- Job: supports the lower run of an energy chain beside a gantry's runway, and holds the chain's fixed end.
- Datum: the two M6 screws of that fixed end, 114 apart across the trough. They pass through its floor into a threaded plate below.
- The chain is 102 wide over its pins and 130 over its fixed foot. At the front limit switch its straight run reaches about 1,610 forward of the datum.
- Another trough, 160 wide, takes over the cables 592 behind the datum.
- Three support arms, 10 thick: 1,560 and 510 ahead of the datum, and 540 behind it.
- Load: 5 kg/m of chain and lines; 1 kN between two arms if a fitter leans on it.
- Indoors, oily dust. Four a year.

I look for a section that holds the chain sideways and spans 1,050 mm between arms. A 160 x 35 x 3 steel channel does both. It is 154 wide inside, so the chain's 130 mm foot sits flat on the floor, and the 32 mm walls stop the run if it wanders more than 26 mm to either side.

With 1 kN in the middle of a span, the moment is 262 N m. The channel's section modulus at the upper edges is about 2,060 mm³, so the stress is near 130 MPa. That suits S235.

The length is 2,200: 1,610 forward, where the chain's straight run ends, and 590 back, which leaves a 2 mm gap to the next trough. It is cut from 3 mm sheet with two 6.6 mm holes for the chain's screws, folded, welded to the arms and painted. Rolled channels of this width are deeper and thicker, and at four a year a press brake needs no special tool. The folds round the corners that the program draws square; with a 3 mm radius inside, 148 mm of the floor stays flat, enough for the chain's foot.

The part in CadQuery (millimetres):

```python
"""Chain trough.

It stands on its front end at z = 0, with its underside on y = 0 and its open side to +y. The brief's datum, the chain's two screws, lies at z = 1610.
"""

import cadquery as cq

SIDES = (-1, 1)
CLEAR = {5: 5.5, 6: 6.6, 8: 9, 10: 11, 12: 13.5, 16: 17.5}  # ISO 273, medium
TROUGH = (160, 35, 3)
TROUGH_LENGTH = 2200
TROUGH_FRONT = -1770
LINK_PITCH = 70
ANCHOR_SCREW = 57
TRAVEL_CHAIN_YS = (-195, -1595)

width, height, wall = TROUGH
d = CLEAR[6]
screw_z = TRAVEL_CHAIN_YS[0] + LINK_PITCH / 2 - TROUGH_FRONT
spots = [(side * ANCHOR_SCREW, screw_z) for side in SIDES]

# A channel on y = 0, open to +y.
trough = (
    cq.Workplane("XY")
    .box(width, height, TROUGH_LENGTH, centered=(True, False, False))
    .cut(
        cq.Workplane("XY", origin=(0, wall, 0))
        .box(width - 2 * wall, height, TROUGH_LENGTH, centered=(True, False, False))
    )
)

screw_holes = cq.Workplane("XZ").pushPoints(spots).circle(d / 2).extrude(-wall)

result = trough.cut(screw_holes)
```
